A robot arm is bolted to a steel table, and two beams under the table carry it. Please design the beam.

It spans between two side rails whose inner faces are 686 mm apart. The rails are 100 mm deep, and their tops touch the table's underside, as the beam's must. The table is held down to each beam by two M10 screws from above, 260 mm either side of mid-span, on the beam's centre line.

When the arm brakes hard, each beam sees up to 6 kN, up or down. Assume it acts at mid-span. The beam may bend 0.3 mm at most, since any movement shows at the tool. It sits inside a dry cabinet. Volume: 400 a year.

Stiffness decides the section. A tube 60 wide and 100 high with a 3 mm wall has I = 1.26×10⁶ mm⁴, if its corners are taken as square. With its ends taken as free to turn, it bends 6,000 × 686³ / (48 × 210,000 × 1.26×10⁶) = 0.15 mm, at 41 MPa. A 60 x 60 x 3 tube would bend 0.52 mm and miss the limit. The 100 mm height also matches the rails, so the end welds run over their full depth.

It is S235 stock tube, sawn square to 686 mm. The wall is too thin to tap M10, so the two top holes are 13 mm, countersunk to 15, for rivet nuts that sit flush under the table. They lie 83 mm from the ends, where the bending moment is only a quarter of that at mid-span.

The part in build123d (millimetres):

```python
"""Arm beam."""

import math
from build123d import *

WIDTH = 850
SKIN_DEPTH = 22
TUBE_SIZE, TUBE_DEEP, TUBE_WALL = 60, 100, 3
RIVET_NUTS = {5: (7, 9, 13.5, 6), 6: (9, 11, 15.5, 7), 10: (13, 15, 21, 11)}  # hole, countersunk head, length, thread
FRONT = Plane.YZ
PLAN = Plane.XY
SUB = Mode.SUBTRACT


def grid(us, vs):
    return [(u, v) for u in us for v in vs]


def spots(plane, level, points=((0, 0),), back=False):
    """Places on a face that lies at that level of the plane, with Z out of the face: along the plane's normal, or back against it."""
    return [plane.location * Location((u, v, level), (180 * back, 0, 0)) for u, v in points]


def outline(corners):
    """A face through corners (u, v) or (u, v, radius)."""
    points, ends = [Vector(c[0], c[1]) for c in corners], []
    for k, corner in enumerate(corners):
        p, radius = points[k], corner[2] if len(corner) > 2 else 0
        a, b = (points[k - 1] - p).normalized(), (points[(k + 1) % len(points)] - p).normalized()
        half = math.radians(a.get_angle(b)) / 2
        ends.append((p + a * (radius / math.tan(half)), p + (a + b).normalized() * (radius / math.sin(half) - radius), p + b * (radius / math.tan(half))) if radius else (p,))
    edges = []
    for here, following in zip(ends, ends[1:] + ends[:1]):
        if len(here) == 3:
            edges.append(Edge.make_three_point_arc(*here))
        if (following[0] - here[-1]).length > 1e-6:
            edges.append(Edge.make_line(here[-1], following[0]))
    face = Face(Wire(edges))
    return face if face.normal_at().Z > 0 else -face


def oblong(u0, u1, v0, v1, radius=0):
    return outline([(u0, v0, radius), (u1, v0, radius), (u1, v1, radius), (u0, v1, radius)])


def centred(size, at=(0, 0), radius=0):
    return oblong(at[0] - size[0] / 2, at[0] + size[0] / 2, at[1] - size[1] / 2, at[1] + size[1] / 2, radius)


def prism(face, start, end, plane=PLAN, mode=Mode.ADD):
    """Extrudes a sketch between two levels of the plane."""
    return extrude(plane.offset(start) * face, end - start, dir=plane.z_dir, mode=mode)


def spun(profile, plane=PLAN, at=(0, 0)):
    """A solid of revolution about the plane's normal, from corners (diameter, level) or (diameter, level, radius)."""
    half = Plane.XZ * outline([(c[0] / 2, *c[1:]) for c in profile])
    return plane.location * Pos(*at, 0) * Solid.revolve(half, 360, Axis.Z)


def seat(places, diameter, depth, above=0, lead=0.5):
    """A fitting bore with a lead-in chamfer."""
    wide = diameter + 2 * lead
    tool = spun([(0, above), (wide, above), *([(wide, 0)] if above else []), (diameter, -lead), (diameter, -depth), (0, -depth)])
    add([place * tool for place in places], mode=SUB)


SIDE_X = WIDTH / 2
FRAME_X = SIDE_X - SKIN_DEPTH
CLEAR_X = FRAME_X - TUBE_SIZE
TABLE_SCREW_X = 260


def frame_tube(width, height, start, end, plane):
    prism(centred((width, height), radius=2 * TUBE_WALL), start, end, plane)
    prism(centred((width - 2 * TUBE_WALL, height - 2 * TUBE_WALL), radius=TUBE_WALL), start, end, plane, SUB)


def wall_holes(places, size):
    """Countersunk for a rivet nut, since the wall is too thin for a thread."""
    hole, head, *_ = RIVET_NUTS[size]
    seat(places, hole, TUBE_WALL + 2, lead=(head - hole) / 2)


with BuildPart() as tube:
    frame_tube(TUBE_SIZE, TUBE_DEEP, -CLEAR_X, CLEAR_X, FRONT)
    wall_holes(spots(PLAN, TUBE_DEEP / 2, grid((-TABLE_SCREW_X, TABLE_SCREW_X), [0])), 10)

result = tube.part
```
